Pairs of these blocks keep a lift's platform in line as it runs up and down its posts. Each sits on an upright steel plate, 10 mm thick, that can be drilled and tapped. Opposite is the post's painted wall: level with the block's middle it is 24 mm from the plate, and it closes on the plate at 19 degrees toward the back of the post. The block needs 0.5 mm of play to the wall. A vehicle that rolls against its stop pushes a block with about 4 kN. The travel is 1,600 mm, through grit and water, without regular greasing. With eight to a lift, that makes 3,200 a year.

Painted steel, grit and no grease point to a plastic that slides dry, so the block is UHMW polyethylene, which wears far less in grit than plain HDPE. At 3,200 a year I have strip bevelled to 19 degrees and just saw off 60 mm lengths, then drill and counterbore them. The block is 34 mm wide and tapers from 29.3 to 17.6 mm thick, to follow the wall.

Its running face, less the two screw recesses, is about 1,490 mm², so 4 kN presses with 2.7 MPa. Two shoulder screws hold it, 30 mm apart. Their 10 mm shoulders seat on the steel, and the plastic under the heads is 9.9 mm thick, so it isn't squeezed and can't creep loose. The 20 mm recesses sink the heads about 3.5 mm below the face at the nearest point, and the block can wear by that much before steel touches the post.

The part in CadQuery (millimetres):

```python
"""Slide block. Two at each corner run on the leg's flared walls, and guide the platform both ways. UHMW polyethylene.
The steel plate's face is z = 0; y runs along the leg's height and x toward its back."""

from math import cos, radians, tan
import cadquery as cq

SHEET = 5
PLAY = 0.1
LEG_BACK = 112
LEG_DEPTH = 152
LEG_FLARE = 19
LEG_MOUTH = LEG_BACK + 2 * LEG_DEPTH * tan(radians(LEG_FLARE))
PIN_Y = 40
CROSS_W = 76.2
SLIDE_U = 79
SLIDE_W = 34
SLIDE_H = 60
SLIDE_PLAY = 0.5
SLIDE_T = (LEG_MOUTH - CROSS_W) / 2 - (PIN_Y + SLIDE_U) * tan(radians(LEG_FLARE)) - (SHEET + SLIDE_PLAY) / cos(radians(LEG_FLARE))
SLIDE_SECTION = [(-SLIDE_W / 2, 0), (SLIDE_W / 2, 0),
                 *[(u, SLIDE_T - u * tan(radians(LEG_FLARE))) for u in (SLIDE_W / 2, -SLIDE_W / 2)]]
SLIDE_SCREWS, SLIDE_HOLE, SLIDE_RECESS = (-15, 15), 10.5, 20
SLIDE_SHOULDER = 10
SLIDE_FLOOR = SLIDE_SHOULDER - PLAY

screws = [(0, v) for v in SLIDE_SCREWS]

block = (
    cq.Workplane("XZ")
    .polyline(SLIDE_SECTION)
    .close()
    .extrude(SLIDE_H / 2, both=True)
    .copyWorkplane(cq.Workplane("XY"))
    .pushPoints(screws)
    .circle(SLIDE_HOLE / 2)
    .cutBlind(SLIDE_T)
    .copyWorkplane(cq.Workplane("XY", origin=(0, 0, SLIDE_FLOOR)))
    .pushPoints(screws)
    .circle(SLIDE_RECESS / 2)
    .cutBlind(SLIDE_T)
)

result = block
```
